Two lamps light the crop for a camera on a mast. They need a housing under the camera's plate.

- Datum: the mast's axis at the plate's underside. The plate reaches 80 mm forward and 32 mm to each side.
- Lamps: 16 mm thread, 24 mm bezel, 12 mm deep behind the panel, fixed by an 18 mm nut from inside. They look forward, 14 mm to each side and 17 mm below the plate.
- Screws of 2.9 mm come down through the plate at 45 mm forward, 20 mm to each side, and reach 9 mm below it.
- One lead, 3 mm thick, leaves toward the left of the forward view, close to the mast.
- The mast is 16 mm thick at the plate.
- Leaves drip on it and branches brush it; there is no other load.
- Quantity: 40 a year.

The plate above serves as the roof, so the housing is a tray open at the top. The lamps go in from the front and their nuts through that opening, before the tray is screwed up.

Only the front needs height. There the wall is 38 mm high and takes the 24 mm bezels; toward the mast the floor rises until 14 mm remain. The slope lets branches slide past. The tray is 60 mm wide, just inside the plate, and begins 10 mm from the axis, clear of the mast's 8 mm radius.

I print it in PA12 with 2.5 mm walls, since a mould for 40 a year wouldn't pay. The lamp holes are 16.4 mm. Two 8 mm bosses run from the roof line down into the floor, so the screws pull on the whole tray. Their 2.2 mm pilot holes are 10 mm deep for 9 mm of screw. A 9 mm hole in the side wall, beside the mast, lets the lead out.

Drips that creep in under the plate or along the lead run down the floor to the front wall. Without a drain they can stand 23 mm deep there before they run out at the lead's hole, and the lamps' bodies begin 9.5 mm above that low corner. So the floor has a 5 mm hole on the middle line, 72.5 mm forward of the axis; its edge is 0.5 mm from the front wall.

CAD program (CadQuery, mm):

```python
"""Lamp visor."""

import cadquery as cq

SIDES = (-1, 1)  # right, left, looking forward along x
TAPPING_PILOT = 2.2  # for ST2.9
TAPPING_DEPTH = 10
BOSS_D = 8  # printed bosses
VISOR = [(10, 0), (10, -14), (78, -38), (78, 0)]  # x, z
VISOR_HALF = 30
VISOR_WALL = 2.5
VISOR_BOLTS = [(45, -20), (45, 20)]
VISOR_BOSS_L = 24.5
VISOR_WAY, VISOR_WAY_D = (20, -7), 9
VISOR_DRAIN, VISOR_DRAIN_D = (72.5, 0), 5  # where the floor is lowest
LAMP_D = 16
LAMP_Y, LAMP_Z = 14, -17


def make_lamp_visor():
    (left, _), (_, heel), (right, toe), _ = VISOR
    visor = cq.Workplane("XZ").polyline(VISOR).close().extrude(VISOR_HALF, both=True)

    inside = [
        (left + VISOR_WALL, 0),
        (left + VISOR_WALL, heel + VISOR_WALL),
        (right - VISOR_WALL, toe + VISOR_WALL + 1),
        (right - VISOR_WALL, 0),
    ]
    visor = visor.cut(
        cq.Workplane("XZ").polyline(inside).close().extrude(VISOR_HALF - VISOR_WALL, both=True)
    )

    bolts = cq.Workplane("XY").pushPoints(VISOR_BOLTS)
    visor = visor.union(bolts.circle(BOSS_D / 2).extrude(-VISOR_BOSS_L))
    visor = visor.cut(
        cq.Workplane("XY").pushPoints(VISOR_BOLTS).circle(TAPPING_PILOT / 2).extrude(-TAPPING_DEPTH)
    )

    lamps = (
        cq.Workplane("YZ", origin=(right, 0, 0))
        .pushPoints([(s * LAMP_Y, LAMP_Z) for s in SIDES])
        .circle((LAMP_D + 0.4) / 2)
        .extrude(-VISOR_WALL)
    )
    # for the cable
    way = (
        cq.Workplane("XZ", origin=(0, VISOR_HALF, 0))
        .center(*VISOR_WAY)
        .circle(VISOR_WAY_D / 2)
        .extrude(VISOR_WALL)
    )
    # from the roof line out through the floor
    drain = cq.Workplane("XY").center(*VISOR_DRAIN).circle(VISOR_DRAIN_D / 2).extrude(toe)
    return visor.cut(lamps).cut(way).cut(drain)


result = make_lamp_visor()
```
